Please design the soft end of a fruit-picking finger. It presses fruit with 3 N or more, passes that force to a sensor, and may be knocked with 30 N.

Heights are from the last joint's axis, along the finger. The hard core is 16.4 mm across, from a 17.2 mm shoulder at 1.3 up to a round end at 28.7. A bead, 0.5 high and 1.4 wide, runs round it at 10. From 13.5 up, the palm side is cut flat at 3.5 mm from the centreline. A sensor, 13 mm across and 0.3 thick, lies on that flat at 20.5.

The joint curls 45 degrees toward the palm. The segment below has a soft edge of 10.2 mm radius, 4.2 mm under the axis, which must stay clear.

The piece must come off by hand, without glue, to reach a knot beneath. Sun, sap and rain. 120 a year.

A stretchy cap can hold itself, so it is pressed from white silicone in a mould. Silicone is soft on fruit and stands sun and sap.

The inside follows the core but is 0.2 mm smaller all round. It closes behind the bead, and its foot rests on the shoulder at 1.3. It peels off by hand.

The outside swells from 10.2 to 10.7 mm radius and ends in a dome at 30.8. That gives three thicknesses:

- 2.2 to 2.7 mm on the back, where it only covers;
- 2.1 mm over the core's end;
- about 6.6 mm over the sensor, since the inner flat lies at 3.8 mm. This is the pad that shapes itself to the fruit and spreads its force over the film.

The foot is bevelled by 24 degrees on the palm side. Curled by 45, the bevel lies 21 degrees below the axis; the lower segment's edge lies at 22, so they just pass.

The model, in build123d:

```python
"""Short cap."""

import math
from build123d import *

FAR = 100  # beyond any piece
ALL = (-FAR, FAR)
SOFT_GRIP = 0.2  # the cap's inside is smaller than the core by so much, and is stretched over it
CORE_R = 8.2
SOFT_EDGE = 0.8
CAP_FROM = 1.3
SHORT_CAP = 29.5
CAP_R = 10.7
CAP_END_R = 10.2
CAP_DOME = 10.4
TIP_TOP, BEAD_Z, BEAD_W, BEAD_H = 28.7, 10, 1.4, 0.5  # the cap snaps over a bead on the tip link
PAD_Y = 3.5
PAD_FROM = 13.5
FILM = 0.3
JOINTS = {"knuckle": (1, 30, 30, 5.3, 8.6), "mid joint": (3, 14, 46, 5, 8.6), "tip joint": (3, 24, 21, 4.3, 7)}
REACH = 14  # of the cuts that shape a joint
EAR_R = 3.5
TONGUE_W = 11.6
JOINT_GAP = 0.3
LEAF_EDGE = 0.6
PIN_SEAT = 2.53
LOW_LIMIT = 0.02


def block(x, y, z):
    """A box between the limits x, y and z."""
    with BuildPart() as box:
        with Locations((min(x), min(y), min(z))):
            Box(abs(x[1] - x[0]), abs(y[1] - y[0]), abs(z[1] - z[0]), align=(Align.MIN,) * 3)
    return box.part


def slope(angle):
    return REACH * math.tan(math.radians(angle))


def tongue_disc(r, width):
    """A disc about x with chamfered rims; it shapes the hard core's joint, not the cap."""
    with BuildPart() as disc:
        Cylinder(r, width, rotation=(0, 90, 0))
        chamfer(disc.edges().filter_by(GeomType.CIRCLE), LEAF_EDGE)
    return disc.part


def fork_cut(joint, stock=LOW_LIMIT, ears=True):
    """What is cut away at the joint: for the cap, with ears=False, only the wedge under its bevel; the rest shapes the hard core's joint."""
    seam, wedge, _, tongue, _ = JOINTS[joint]
    pocket, width = tongue + JOINT_GAP, TONGUE_W + 2 * JOINT_GAP
    disc = tongue_disc(pocket, width)
    with BuildPart() as cut:
        with BuildSketch(Plane.YZ):
            Polygon((-REACH, -seam), (-REACH, -REACH), (REACH, -REACH), (REACH, slope(wedge)), (0, 0), (0, -seam), align=None)
            if ears:
                Circle(EAR_R, mode=Mode.SUBTRACT)
        extrude(amount=REACH, both=True)
        if ears:
            add(disc)
            with BuildSketch() as mouth:
                Rectangle(width, 2 * pocket)
                chamfer(mouth.vertices(), LEAF_EDGE)
            extrude(amount=-REACH)
            Cylinder((PIN_SEAT - stock) / 2, 2 * REACH, rotation=(0, 90, 0))
    return cut.part


def tip_core(flat, r=CORE_R):
    """The part of the tip link that the cap covers: a bead, a dome, and the sensor's bed on the palm side."""
    with BuildPart() as core:
        with BuildSketch(Plane.XZ):
            with BuildLine():
                Polyline((0, TIP_TOP), (0, 0), (r, 0), (r, BEAD_Z - BEAD_W / 2))
                ThreePointArc((r, BEAD_Z - BEAD_W / 2), (r + BEAD_H, BEAD_Z), (r, BEAD_Z + BEAD_W / 2))
                Line((r, BEAD_Z + BEAD_W / 2), (r, TIP_TOP - r))
                RadiusArc((r, TIP_TOP - r), (0, TIP_TOP), -r)
            make_face()
        revolve(axis=Axis.Z)
        add(block(ALL, (flat, REACH), (PAD_FROM, FAR)), mode=Mode.SUBTRACT)
    return core.part


def cap_outside(length):
    top, wedge = CAP_FROM + length, fork_cut("tip joint", ears=False)
    with BuildPart() as cap:
        with BuildSketch(Plane.XZ) as half:
            with BuildLine():
                side = ThreePointArc((CAP_END_R, CAP_FROM), (CAP_R, CAP_FROM + (length - CAP_DOME) * 0.55), (CAP_DOME, top - CAP_DOME))
                Spline(side @ 1, (0, top), tangents=(side % 1, (-1, 0)), tangent_scalars=(1.17, 1.17))
                Polyline((0, top), (0, CAP_FROM), (CAP_END_R, CAP_FROM))
            make_face()
            fillet(half.vertices().group_by(Axis.Y)[0].sort_by(Axis.X)[-1], SOFT_EDGE)
        revolve(axis=Axis.Z)
        add(wedge, mode=Mode.SUBTRACT)  # bevelled on the palm side, to clear the segment below
    return cap.part


def cap_inside():
    return tip_core(PAD_Y + FILM, CORE_R - SOFT_GRIP)


length = SHORT_CAP

outside, inside = cap_outside(length), cap_inside()
with BuildPart() as cap:
    add(outside)
    add(inside, mode=Mode.SUBTRACT)

result = cap.part
```
